Design the water distributor for a wiper that cleans a solar panel. It rides along the wiper's front edge and wets the glass ahead of the pad. x counts from the panel's middle; the other distances from the distributor's axis.

- Held in six eyes of 8.3 bore, 3 wide, at x ±60, ±180 and ±300. It is cemented in the one at x 300 only, which keeps it from turning and sliding; in the others it is free to grow and shrink.
- Right end at x 332, where a hose fitting enters. A plug closes the left end, which must stay right of x -320. Both have spigots 5.9 across and 8 long.
- Glass: 16.5 below. The pad's front: 2 behind.
- The strip that carries it has its front edge 2 ahead and its top 4 below; the water must clear it.
- Cells to be wetted: x -317 to 317.
- Supply: about 0.8 L/min at low pressure, strained to 0.6.
- Sun, and cold water on hot days. 50 a year.

The eyes and spigots call for an 8 x 6 mm tube, and clear PVC is sold in that size. It shows a blocked hole or trapped air. It is sawn to 640 mm, from x -308 to 332, and drilled through one wall in a jig.

Fifteen holes of 0.8 mm have 7.5 mm² in all, about a quarter of the bore's 28 mm². The pressure therefore drops at the holes and not along the tube, and the last jet gets nearly as much as the first. The holes are larger than the strainer's 0.6 mm slots.

At 42 mm pitch the outer jets lie at x ±294, 23 mm from the last cell's edge, which is about half a pitch. They also miss every eye and the plug's spigot.

The jets point forward and 40 degrees down. They pass 2.3 mm over the strip's edge and, in a straight line, meet the glass about 20 mm ahead of the axis.

CAD program (FreeCAD, mm):

```python
"""Spray tube. Here x counts from its left end, which lies at x -308 from the panel's middle; y and z count from its axis, and -y is forward."""

import math
import FreeCAD as App
import Part
from FreeCAD import Vector

TUBE_D = 8
TUBE_BORE = 6
TUBE_L = 640
TUBE_FROM = -308
JETS, JET_PITCH, JET_D, JET_DIP = 15, 42, 0.8, 40
JET_XS = [(k - (JETS - 1) / 2) * JET_PITCH - TUBE_FROM for k in range(JETS)]
JET_WAY = Vector(0, -math.cos(math.radians(JET_DIP)), -math.sin(math.radians(JET_DIP)))

ALONG = Vector(1, 0, 0)

tube = Part.makeCylinder(TUBE_D / 2, TUBE_L, Vector(0, 0, 0), ALONG)
tube = tube.cut(Part.makeCylinder(TUBE_BORE / 2, TUBE_L, Vector(0, 0, 0), ALONG))
tube = tube.cut([Part.makeCylinder(JET_D / 2, TUBE_D, Vector(x, 0, 0), JET_WAY) for x in JET_XS])

result = tube
Part.show(result)
```
